A horizontal guide wheel turns on this fixed upright axle under a 10 mm steel plate. Take the wheel's mid-plane as datum: the plate's underside is 32 mm above it, with a 13.5 mm hole for one M12 bolt from above. The wheel runs on a sealed bearing, 25 × 52 × 20.6 mm, centred on the datum. Its hub has a 44 mm opening toward the plate and ends 22 mm above the datum. While the carrier moves a pallet across, the wheel takes up to 3.7 kN from the side. It must come off for a new tyre. It works close to a dry floor. The yearly number is 40.

The axle is a short cantilever, so the joint to the plate matters most. The side load tips it with 3,700 N × 32 mm = 118 N m. A 32 mm neck gives the bolt a broad face to clamp against. About 9 kN of clamping stops it tipping and 25 kN stops it slipping, at a friction of 0.15; an M12 provides more.

Below the neck, a 25 mm journal grips the bearing lightly. The neck's shoulder stops it above and a circlip groove holds it below. The blind M12 thread is 24 mm deep. Only 10 mm is open between hub and plate, so two spanner flats, 27 mm across and 9 mm long, sit exactly there and hold the axle while the bolt is turned. It is turned from C45, the flats are milled, and it is oiled.

CAD program (build123d, mm):

```python
"""Guide axle."""

from collections import namedtuple
from functools import cache
from build123d import *

Z = Vector(0, 0, 1)
BOTH = (-1, 1)
PITCH = {3: 0.5, 4: 0.7, 5: 0.8, 6: 1, 8: 1.25, 10: 1.5, 12: 1.75, 16: 2}  # ISO 261, coarse
Bore = namedtuple("Bore", "at out d depth tapped blind sink", defaults=(False, False, 0))


def tapped(at, out, d, depth, blind=False):
    return Bore(at, out, d, depth, True, blind)


GUIDE_FOOT_Z = 87
GUIDE_WHEEL_Z = 55
WHEEL_BEARING = (25, 52, 20.6)  # 3205
AXLE_GROOVE = (23.9, 1.3)
AXLE_TIP = -15
AXLE_NECK = 32
EDGE = 0.5  # lead-in chamfers
SEAT_GRIP = 0.01
GUIDE_AXLE_TOP = GUIDE_FOOT_Z - GUIDE_WHEEL_Z
GUIDE_AXLE_FLATS = (27, 9)  # for a spanner: across, length
GUIDE_AXLE_HOLES = [tapped((0, 0, GUIDE_AXLE_TOP), Z, 12, 24, True)]


def seat(at, out=Z, along=None):
    """The place whose z points along out and whose x lies along along."""
    return Plane(origin=at, z_dir=out, x_dir=along).location


def block(x0, x1, y0, y1, z0, z1, mode=Mode.ADD):
    with Locations(((x0 + x1) / 2, (y0 + y1) / 2, (z0 + z1) / 2)):
        Box(abs(x1 - x0), abs(y1 - y0), abs(z1 - z0), mode=mode)


def drilled_depth(hole):
    """How deep the drill's full diameter goes: past a blind thread by three pitches."""
    return hole.depth + (3 * PITCH[hole.d] if hole.tapped and hole.blind else 0)


def drill(holes):
    for hole in holes:
        core, deep = (hole.d - PITCH[hole.d] if hole.tapped else hole.d) / 2, drilled_depth(hole)
        rim = [(hole.sink / 2, 0), (hole.d / 2, (hole.sink - hole.d) / 2)] if hole.sink else [(hole.d / 2, 0)]
        wall = [(hole.d / 2, hole.depth)] + ([(core, hole.depth), (core, deep)] if deep > hole.depth else [])
        with Locations(seat(hole.at, -hole.out)):
            add(revolved([(0, 0), *rim, *wall, (0, deep + 0.6 * core * hole.blind)]), mode=Mode.SUBTRACT)


def revolved(profile):
    """The body of revolution about z of the points (radius, z)."""
    with BuildPart(mode=Mode.PRIVATE) as body:
        with BuildSketch(Plane.XZ):
            Polygon(*profile, align=None)
        revolve(axis=Axis.Z)
    return body.part


def flats(across, z0, z1):
    """For a spanner, on the two sides that face x."""
    for a in BOTH:
        block(a * across / 2, a * across, -across, across, z0, z1, Mode.SUBTRACT)


HUB_FLOOR = WHEEL_BEARING[2] / 2
JOURNAL_R = (WHEEL_BEARING[0] + SEAT_GRIP) / 2
JOURNAL = [(JOURNAL_R - EDGE, AXLE_TIP), (JOURNAL_R, AXLE_TIP + EDGE), (JOURNAL_R, HUB_FLOOR), (AXLE_NECK / 2, HUB_FLOOR)]
GUIDE_AXLE_OUTSIDE = [*JOURNAL, (AXLE_NECK / 2, GUIDE_AXLE_TOP)]


def groove(floor, beyond, z, width):
    """A circlip's groove from z up, between two diameters."""
    add(revolved([(floor / 2, z), (beyond / 2, z), (beyond / 2, z + width), (floor / 2, z + width)]), mode=Mode.SUBTRACT)


@cache
def make_guide_axle():
    with BuildPart() as axle:
        add(revolved([(0, AXLE_TIP), *GUIDE_AXLE_OUTSIDE, (0, GUIDE_AXLE_TOP)]))
        groove(AXLE_GROOVE[0], AXLE_NECK, -HUB_FLOOR - AXLE_GROOVE[1], AXLE_GROOVE[1])
        flats(GUIDE_AXLE_FLATS[0], GUIDE_AXLE_TOP - GUIDE_AXLE_FLATS[1], GUIDE_AXLE_TOP)
        drill(GUIDE_AXLE_HOLES)
    return axle.part


result = make_guide_axle()
```
